Design the vertical shaft that drives a mixer's tray round a circle of 2 mm radius at up to 3,000 rpm. Heights are in mm from the underside of its lower bearing. Upwards it carries:
- a half-disc weight, -26 to -21, D-hole for a 14 shaft flattened 6 from the axis opposite the eccentric, held by an M6 end screw and washer
- a pulley, -21 to 0, bore 14, with a set screw on the same flat
- bearing 6203 (17 bore), 0 to 12, and bearing 6204 (20 bore), 25 to 39
- a counterweight, bore 20, 41 to 53, with a radial M5 screw at 47 on the eccentric's side
- a splash disc from 54 to 71.5, bored 12 on the eccentric, with a radial M3 screw at 65 on the far side
- the tray's bearing, bore 12, 74.5 to 84.5, under a closed floor at 85.

The tray's height is set elsewhere, so its bearing must slide on the shaft. It pushes sideways with up to 360 N.

Both weights must keep their angle to the eccentric, so shaft and pin are one piece of C45, 109 mm long. It is turned from both ends, then the pin in offset jaws; the seats are ground last.

The 12 mm pin stands 2 mm off the axis. Its load acts 25.5 mm above the root: 360 x 25.5 x 32 / (π x 12³) = 54 MPa. It is ground 0.015 mm under size to slide in the tray's bearing, and ends 1.5 mm below the floor.

The bearing seats are 0.01 mm over size for a press fit, with a 23 mm collar between them as shoulder. That suits the 6203 but is too low for the 6204: the corner of its inner ring may be rounded by 1.5 mm, which is up to 23 mm and leaves no face to seat on. So the collar grows to 26 mm from height 15 to 25; below that it stays 23 mm, clear of the 6203's shield. The 14 mm tail runs 0.5 mm into the lower bearing, so the pulley seats on the bearing's ring and not on a step of the shaft. The tail also ends 0.5 mm short of the weight's underside, so the end screw clamps weight and pulley. One flat, 24.5 mm long, keys both.

The model, in OpenSCAD:

```openscad
// Crankshaft. z = 0 is the tail's lower end, 25.5 mm below the underside of the lower bearing.
// PIN_TOP and the constants ending in _Z count from the table under the mixer, 48 mm below that underside.
// The pin stands off toward +x. It slides in the tray's bearing, so it does not set the tray's height.

$fn = 96;

PITCH = [[3, 0.5], [4, 0.7], [5, 0.8], [6, 1], [10, 1.5]];  // ISO coarse threads
EDGE = 0.5;  // chamfer on turned pieces
SHAFT_D = 14;
SHAFT_FLAT = 6;
PULLEY_H = 21;
THROW = 2;
LOWER_BEARING = [17, 40, 12];  // 6203
UPPER_BEARING = [20, 47, 14];  // 6204
CRANK_BEARING = [12, 32, 10];  // self-aligning 1201
JOURNAL_FIT = 0.01;
SLIDE_FIT = 0.015;
FLANGE_D = 23;
SHOULDER_D = 26;  // the collar's upper end, where the 6204 seats
SHOULDER_H = 10;
UPPER_Z = 73;
PIN_TOP = 131.5;
TAIL_TAP = 12;
FLOAT = 0.5;
WEIGHT_T = 12;
WEIGHT_Z = 89;
WEIGHT_TAP = 12;
TRIM_T = 5;
TRIM_Z = 22;
HUB_H = 7.5;
DISC_T = 7;
LOCK_TAP = 7;
PIN_D = CRANK_BEARING[0] - SLIDE_FIT;
PULLEY_Z = TRIM_Z + TRIM_T;
LOWER_Z = PULLEY_Z + PULLEY_H;
CLIP_Z = LOWER_Z + LOWER_BEARING[2];
BLOCK_TOP = UPPER_Z + UPPER_BEARING[2];
TAIL_Z = TRIM_Z + FLOAT;
SLINGER_Z = WEIGHT_Z + WEIGHT_T + 1;
FLAT_L = LOWER_Z - 1 - TAIL_Z;
LOCK_H = HUB_H + DISC_T / 2;
// diameter and upper end of each step
CRANK_STEPS = [
    [SHAFT_D - SLIDE_FIT, LOWER_Z + FLOAT - TAIL_Z],
    [LOWER_BEARING[0] + JOURNAL_FIT, CLIP_Z - TAIL_Z],
    [FLANGE_D, UPPER_Z - TAIL_Z],
    [UPPER_BEARING[0] + JOURNAL_FIT, BLOCK_TOP - TAIL_Z],
    [UPPER_BEARING[0] - SLIDE_FIT, SLINGER_Z - TAIL_Z]
];
top_d = CRANK_STEPS[4][0];
top = CRANK_STEPS[4][1];
eps = 0.01;

function drill_depth(size, depth) = depth + 2 * lookup(size, PITCH);

// The room of a blind tapped hole, from z = 0 down.
module blind_thread(size, depth) {
    core = (size - lookup(size, PITCH)) / 2;
    floor_z = -drill_depth(size, depth);
    rotate_extrude()
        polygon([
            [0, eps], [0, floor_z - 0.6 * core], [core, floor_z],
            [core, -depth], [size / 2, -depth], [size / 2, eps]
        ]);
}

// seats of pulley, 6203, 6204 and counterweight
module shaft() {
    r = [for (s = CRANK_STEPS) s[0] / 2];
    z = [for (s = CRANK_STEPS) s[1]];
    rotate_extrude()
        polygon([
            [0, 0], [r[0] - EDGE, 0], [r[0], EDGE], [r[0], z[0]],
            [r[1] - EDGE, z[0]], [r[1], z[0] + EDGE], [r[1], z[1]],
            [r[2], z[1]], [r[2], z[2] - SHOULDER_H],
            [SHOULDER_D / 2, z[2] - SHOULDER_H], [SHOULDER_D / 2, z[2]],
            [r[3], z[2]], [r[3], z[3]],
            [r[4], z[3]], [r[4], z[4] - EDGE], [r[4] - EDGE, z[4]], [0, z[4]]
        ]);
}

// seat of bearing 1201
module pin() {
    r = PIN_D / 2;
    h = PIN_TOP - SLINGER_Z;
    rotate_extrude()
        polygon([[0, -eps], [r, -eps], [r, h - EDGE], [r - EDGE, h], [0, h]]);
}

difference() {
    union() {
        shaft();
        translate([THROW, 0, top])
            pin();
    }
    translate([-SHAFT_FLAT - SHAFT_D, -SHAFT_D / 2, -eps])
        cube([SHAFT_D, SHAFT_D, FLAT_L + eps]);
    rotate([180, 0, 0])
        blind_thread(6, TAIL_TAP);
    translate([top_d / 2, 0, WEIGHT_Z + WEIGHT_T / 2 - TAIL_Z])
        rotate([0, 90, 0])
            blind_thread(5, WEIGHT_TAP);
    translate([THROW - PIN_D / 2, 0, top + LOCK_H])
        rotate([0, -90, 0])
            blind_thread(3, LOCK_TAP);
}
```
